On a robot's wrist stands an upright steel rod of 16 mm diameter. This piece sits on it, 174 mm above the rod's foot bracket, and holds two panel fittings side by side: a cable socket and an air union, both with M16 x 1 threads and 19 mm hexagons above and below. The gripper's cable and hose plug in here and tug at the fittings with every sack. The piece has to go on from the rod's top and be set to any height and direction. A spanner must reach both hexagons. It works in fertilizer dust; 120 a year.

Everything here is a hole in a flat piece, so I laser-cut it from 10 mm stainless steel 304 and ream the bore for the rod. The thickness is set by the clamping: an M6 set screw enters through the edge and leaves 2 mm of plate at either side of its thread. It bears on the rod, so height and direction stay adjustable.

The two 16.5 mm holes lie 26 mm out from the rod and 28 mm apart. A 19 mm hexagon is 22 mm over its corners, which leaves 6 mm between the fittings and about 10 mm to the rod.

The outline is drawn tight round the three holes, with a 20 mm radius at the rod and 16 mm at the fittings, so that each nut lies fully on the plate. The stainless steel is left bare. Blackened S235 is not enough here: fertilizer dust is salty and draws damp, so such a plate would rust, and could seize on the rod and on its set screw. The rod and the set screw are not stainless and can still rust fast in it, so both are greased where they sit in the plate, at assembly and again whenever it is reset.

The part in CadQuery (millimetres):

```python
"""Plug plate."""

import math
import cadquery as cq


def step(p, length, angle):
    return p[0] + length * math.cos(math.radians(angle)), p[1] + length * math.sin(math.radians(angle))


def heading(p, q):
    return math.degrees(math.atan2(q[1] - p[1], q[0] - p[0]))


MAST_D = 16
PLUG_PLATE_T = 10  # stainless steel 304, left bare; the rod and the set screw are greased where they sit in it
PLUG_PLATE_R = 20
PLUG_HOLES = [(26, -14), (26, 14)]


def tangent(a, b):
    """The direction, from their centres, in which a string that runs anticlockwise touches circles a and b (x, y, radius)."""
    return heading(a, b) - math.degrees(math.acos((a[2] - b[2]) / math.dist(a[:2], b[:2])))


def hull(circles, plane="XY"):
    """A closed wire like a string round circles (x, y, radius), listed anticlockwise."""
    last = circles[-1]
    shape = cq.Workplane(plane).moveTo(*step(last, last[2], tangent(last, circles[0])))
    for a, b, c in zip(circles[-1:] + circles, circles, circles[1:] + circles):
        come, go = tangent(a, b), tangent(b, c)
        middle, end = (step(b, b[2], come + (go - come) % 360 * part) for part in (0.5, 1))
        shape = shape.lineTo(*step(b, b[2], come)).threePointArc(middle, end)
    return shape.close()


PLUG_PLATE_LOCK = (
    cq.Workplane("YZ", origin=(0, 0, PLUG_PLATE_T / 2))
    .circle(6 / 2)
    .extrude(PLUG_PLATE_R)
    .rotate((0, 0, 0), (0, 0, 1), -115)
)

plate = (
    hull([(0, 0, PLUG_PLATE_R), *[(*p, 16) for p in PLUG_HOLES]])
    .extrude(PLUG_PLATE_T)
    .faces(">Z")
    .workplane(origin=(0, 0, 0))
    .hole(MAST_D)
    .pushPoints(PLUG_HOLES)
    .hole(16.5)
    .cut(PLUG_PLATE_LOCK)
)

result = plate
```
